A posable toy spider stands on two of these wheels laid flat, each carrying four legs. In another model they roll on a plain M4 axle. 40,000 are needed a year, cheaply.

Heights are from the top of the post that carries the wheel.

- The post's land is 6.8 mm across. An M4 screw holds the wheel on it, and the wheel swings round that screw.
- Each leg hangs on an M4 screw with a thin nut drawn up at height 0. Nuts are 7 mm across flats and 2 mm high, and must not turn while the screw is driven.
- Both kinds of screw have a 3.55 mm plain neck, with 2 mm of it for the wheel.
- Each leg's 12 mm ring turns below its nut, top face at -2.6. All four lie in one plane and may not touch.
- Threaded M4 rods pushed into the same holes must stay put.
- The posts are 14 mm apart. With both wheels' centres swung 25 degrees back from straight outward, the wheels must not touch.
- Another part passes at +4.5.
- One foot puts up to 30 N mm of tilt on its screw when the toy stands, and about 180 when a child bends the leg. The toy falls off tables.

The 12 mm rings set the size. Five equally spaced holes, four for legs and one for the post, on a 10.3 mm radius lie 12.1 mm apart, so the rings just clear. The wheel's centre then sits 7 + 10.3 cos 25° = 16.3 mm from the midline, which allows a 32 mm wheel.

It is injection moulded in PP, which is tough in a fall. Both sides are dished and drafted, so the mould opens straight with no side cores.

The web is 2 mm, to match the screws' necks. The holes are hexagons 3.6 mm across flats: the flats bite 0.2 mm into each side of an M4 thread, yet a 3.55 mm neck turns freely. Five flats inside the lower rim stand 3.65 mm from the holes' centres. A nut's flat fits there, but its 4.04 mm corner can't pass.

The rim is 5.4 mm wide and ends at -1.7, 0.9 mm above the rings. The hub's 4.2 mm bore runs on the axle, and 28 notches, 0.5 mm deep, form the tread.

The model, in CadQuery:

```python
"""Wheel. z = 0 is the middle of the web, 1 mm above the top of the post."""

from math import cos, radians, sin, tan
import cadquery as cq

THREAD = 4
HEX_AF = 7  # ISO 4032, ISO 4035, ISO 4017 and DIN 1587
DRAFT = 1
LEAD_IN = 0.4
BLEND = 0.4
WHEEL_D, WHEEL_W, RIM_BORE, WEB = 32, 5.4, 29.2, 2
TREADS, TREAD_DEPTH = 28, 0.5
TREAD_CREST, TREAD_FLANK = 0.4, 0.42  # shares of a tread's pitch
HUB_D, HUB_W, HUB_BORE = 7, 3.4, 4.2  # the hub runs on an M4 axle
HOLES, HOLE_R = 5, 10.3  # four holes carry legs; the fifth is screwed to the post
HOLE_AF = 3.6  # a hexagon: its flats grip an M4 thread, and a screw's plain neck turns in it
NUT_FLAT = HEX_AF / 2 + 0.15  # from each hole to a flat inside the lower rim, which holds an M4 nut against turning

step = 360 / TREADS
tread = ((WHEEL_D / 2, -TREAD_CREST / 2), (WHEEL_D / 2, TREAD_CREST / 2), (WHEEL_D / 2 - TREAD_DEPTH, TREAD_CREST / 2 + TREAD_FLANK))
depth = (WHEEL_W - WEB) / 2
lean = depth * tan(radians(2 * DRAFT))
wheel = (
    cq.Workplane("XY")
    .polyline([(r * cos(radians((k + f) * step)), r * sin(radians((k + f) * step))) for k in range(TREADS) for r, f in tread])
    .close()
    .extrude(WHEEL_W / 2, taper=DRAFT)
    .mirror("XY", union=True)
)

# The same dish on both sides, round a low hub
profile = (
    cq.Sketch()
    .polygon([
        (HUB_D / 2, WEB / 2), (RIM_BORE / 2, WEB / 2), (RIM_BORE / 2 + lean, WHEEL_W / 2),
        (0, WHEEL_W / 2), (0, HUB_W / 2), (HUB_D / 2 - BLEND, HUB_W / 2), (HUB_D / 2, WEB / 2),
    ])
    .vertices(cq.selectors.BoxSelector((BLEND, 0, -1), (WHEEL_D, WHEEL_W / 2 - BLEND, 1)))
    .fillet(BLEND)
)
dish = cq.Workplane("XZ").placeSketch(profile).revolve(360, (0, 0, 0), (0, 1, 0))
wheel = wheel.cut(dish).cut(dish.mirror("XY"))
wheel = wheel.cut(cq.Workplane("XY").circle(HUB_BORE / 2).extrude(WHEEL_W, both=True))

# Five flats inside the lower rim
lower = cq.Workplane("XY", origin=(0, 0, -WHEEL_W / 2))
pocket = lower.polygon(HOLES, 2 * (HOLE_R + NUT_FLAT + lean) / cos(radians(180 / HOLES))).extrude(depth, taper=2 * DRAFT)
wheel = wheel.union(lower.circle(RIM_BORE / 2 + BLEND).extrude(depth).cut(pocket))

# Five hexagonal holes, eased at both ends
holes = cq.Workplane("XY").polarArray(HOLE_R, 180, 360, HOLES)
wheel = wheel.cut(holes.polygon(6, HOLE_AF / cos(radians(30))).extrude(WEB, both=True))
cone = cq.Solid.makeCone(THREAD / 2 - LEAD_IN, THREAD / 2, LEAD_IN, cq.Vector(0, 0, WEB / 2 - LEAD_IN))
for ease in (cone, cone.mirror("XY")):
    wheel = wheel.cut(holes.eachpoint(lambda loc: ease.moved(loc)))

result = wheel
```
